A motor plate on a radio-controlled buggy carries an exposed gear pair and a slipping clutch. Cover them against stones and fingers. Origin: the large gear's axis, on the plate's outer face; u points to the motor's axis, v is square to it, a quarter turn clockwise from u as seen from outside.

- Large gear: 47.4 mm across, from 5.5 to 10.5 mm off the plate.
- Clutch on the same axis: a 30 mm disc up to 13 mm off the plate, then an 11 mm spring, a 12 mm washer at 24.5 mm and an M4 nut beyond it. The nut must be adjustable with the cover on, and the cover goes on after it.
- Motor pinion: at u 27.9, ending 12 mm off the plate. Two screw heads, 5.7 mm across, stand 12.5 mm either side of it along v. All of these slide 1.5 mm each way along u.
- Tapped M3 holes in the plate: (-8, 28.6) and (49.9, 0).
- 20,000 a year.

Stones and crashes call for a tough cover, so it's unfilled PA6, injection moulded as a single cup.

The cup follows two circles joined by straight sides. Round the large gear the inside radius is 24.6 mm, which leaves about 0.7 mm once draft is taken off. At the motor it's 17 mm: the screw heads reach 15.4 mm from the axis when the motor slides. The inside is 15 mm deep, 3 mm past the pinion and 2 mm past the clutch disc. Walls are about 1.6 mm.

A short open tube surrounds the clutch spring. Its bore tapers from 13.2 to 12.9 mm, so the cover slides over the 12 mm washer. It ends 23 mm off the plate, short of the washer, and leaves the nut free for a spanner. The cost is a gap of about 1 mm round the spring, through which fine sand can enter.

A 2.5 mm flange spreads round both screw holes.

CAD program (CadQuery, mm):

```python
"""Gear cover.

The origin is the differential's axis on the plate's outer face, 33.6 mm from the large
gear's axis along -v; train() counts v from there. The cover stands off the plate toward -z.
"""

from math import acos, cos, degrees, radians, sin
import cadquery as cq

DRAFT = 1
CLEAR = 3.2
SPUR_MODULE, PINION, SPUR = 0.6, 16, 77
MODULE = 0.7
TOP_GEAR = 15
IDLER = 21
DIFF_GEAR = 39
LEAN = 30


def polar(r, angle):
    return cq.Vector(r * cos(radians(angle)), r * sin(radians(angle)), 0)


def peg(a, b, d, draft=0):
    """A round from a to b, narrowing toward b by the draft."""
    plane = cq.Plane(origin=a, normal=b - a)
    return cq.Workplane(plane).circle(d / 2).extrude((b - a).Length, taper=draft)


def train(u, v):
    """A point v up the line of gears, and u toward the motor."""
    return polar(v, 90 - LEAN) + polar(u, -LEAN)


IDLER_V = MODULE * (DIFF_GEAR + IDLER) / 2
TOP_V, MOTOR_U = IDLER_V + MODULE * (IDLER + TOP_GEAR) / 2, SPUR_MODULE * (SPUR + PINION) / 2
TOP_AT = train(0, TOP_V)
MOTOR_AT = train(MOTOR_U, TOP_V)
COVER_SCREWS = [train(-8, TOP_V + 28.6), train(MOTOR_U + 22, TOP_V)]


def guard_outline(grow):
    """The outline round spur and pinion."""
    a, b = 24.6 + grow, 17 + grow
    turn = degrees(acos((a - b) / MOTOR_U))
    top = [TOP_AT + polar(a, angle - LEAN) for angle in (turn, 180, -turn)]
    motor = [MOTOR_AT + polar(b, angle - LEAN) for angle in (-turn, 0, turn)]
    return (
        cq.Workplane("XY")
        .moveTo(top[0].x, top[0].y)
        .threePointArc(top[1], top[2])
        .lineTo(motor[0].x, motor[0].y)
        .threePointArc(motor[1], motor[2])
        .close()
    )


def screw_rounds(d):
    return cq.Workplane("XY").pushPoints(COVER_SCREWS).circle(d / 2).extrude(-2.5)


cover = (
    guard_outline(1.7).extrude(-2.5)
    .union(screw_rounds(11))
    .union(guard_outline(1.6).extrude(-16.5, taper=DRAFT))
    .union(peg(TOP_AT + cq.Vector(0, 0, -16), TOP_AT + cq.Vector(0, 0, -23), 16.4, DRAFT))
    .cut(guard_outline(0).extrude(-15, taper=DRAFT))
    .cut(peg(TOP_AT + cq.Vector(0, 0, -14), TOP_AT + cq.Vector(0, 0, -23), 13.2, DRAFT))
    .cut(screw_rounds(CLEAR))
)

result = cover
```
